A robot's head nods 15° each way about a level axis, and on one side this part is both its pivot and its drive. Along that axis, from the inner face of the fixed printed cheek: the cheek is 4.5 mm thick with a 20.03 mm bore; the head's own carrier lies from 5.5 to 13 mm with the same bore, and takes two 2.9 mm tapping screws on a 14.5 mm radius. On the inner side a floating coupling disc, 3 mm thick and 0.25 mm off the cheek's face, has slots for two 3 mm pins, 14 mm apart, and brings up to 1.5 N m. When someone leans on the head the pivot carries about 200 N across its axis; it must go in from outside after the head is in place, and 200 are needed a year.

Since the hub has to go in last, I make it a stepped plug: a journal that passes through the carrier into the fixed cheek, and a flange that stops against the carrier's outside.

The journal is 19.95 mm across, so it runs with 0.08 mm of play, and 13 mm long, so its end is flush with the cheek's inner face. The 0.5 mm chamfer at its end leaves 4 mm bearing in the cheek. Under 200 N it presses the cheek with 200 / (20 × 4) = 2.5 MPa, low enough for plain aluminium on nylon at such slow, short movements.

The flange is 36 mm wide and 2.5 mm thick, with two holes for the carrier's screws. In the journal's end, two reamed holes 9 mm deep hold the drive pins by a press fit. At 1.5 N m each pin pushes with 1.5 / 0.014 = 107 N.

Journal and flange are turned in one chucking, so that they run true.

The model, in build123d:

```python
"""Tilt hub. Screwed to the head's carrier; its journal runs in the fixed cheek, and two pins take the coupling disc.

Origin on the axis, in the flange's seat on the carrier, 13 outside the cheek's inner face; +z points outward.
YOKE_CHEEK and COUPLING_X count from the head's middle.
"""

import math
from build123d import *

Z = Vector(0, 0, 1)


def polar(radius, *angles):
    return [(radius * math.cos(math.radians(a)), radius * math.sin(math.radians(a))) for a in angles]


def facing(point, way):
    return Location(Plane(point, z_dir=way))


CLEAR = {2.2: 2.5, 2.9: 3.2, 3: 3.4, 3.5: 4, 4: 4.5, 5: 5.5}  # clearance holes
LEAD = 0.5  # lead-in chamfers
PRESS = 0.02
HORN_R = 7
HORN_PIN = 3
HORN_PINS = polar(HORN_R, 90, 270)
PIN_HOLE_DEPTH = 9
YOKE_CHEEK = (27.5, 32)
TILT_JOURNAL = 19.95
COUPLING_D, COUPLING_T, COUPLING_X, COUPLING_HOLES = 36, 2.5, 40.5, polar(14.5, 90, 270)


def turned(profile):
    """Half section for a revolve about Z, from (diameter, z) or (diameter, z, chamfer)."""
    points = [Vector(p[0] / 2, 0, p[1]) for p in profile]
    outline = []
    for k, p in enumerate(points):
        cut = profile[k][2] if len(profile[k]) > 2 else 0
        outline += [p + (q - p).normalized() * cut for q in (points[k - 1], points[(k + 1) % len(points)])] if cut else [p]
    return Face(Wire.make_polygon(outline))


def drilled(diameter, depth):
    """A blind hole from z = 0 down, with the drill's point."""
    return Solid.revolve(turned([(0, 0), (diameter, 0), (diameter, -depth), (0, -depth - 0.3 * diameter)]), 360, Axis.Z)


def coupling_profile():
    return [(TILT_JOURNAL, YOKE_CHEEK[0] - COUPLING_X, LEAD), (TILT_JOURNAL, 0), (COUPLING_D, 0), (COUPLING_D, COUPLING_T, LEAD)]


end = coupling_profile()[0][1]
with BuildPart() as part:
    revolve(turned([(0, end), *coupling_profile(), (0, COUPLING_T)]), Axis.Z)
    with Locations(*COUPLING_HOLES):
        Hole(CLEAR[2.9] / 2)
    with Locations(*[facing((x, y, end), -Z) for x, y in HORN_PINS]):
        add(drilled(HORN_PIN - PRESS, PIN_HOLE_DEPTH), mode=Mode.SUBTRACT)

result = part.part
```
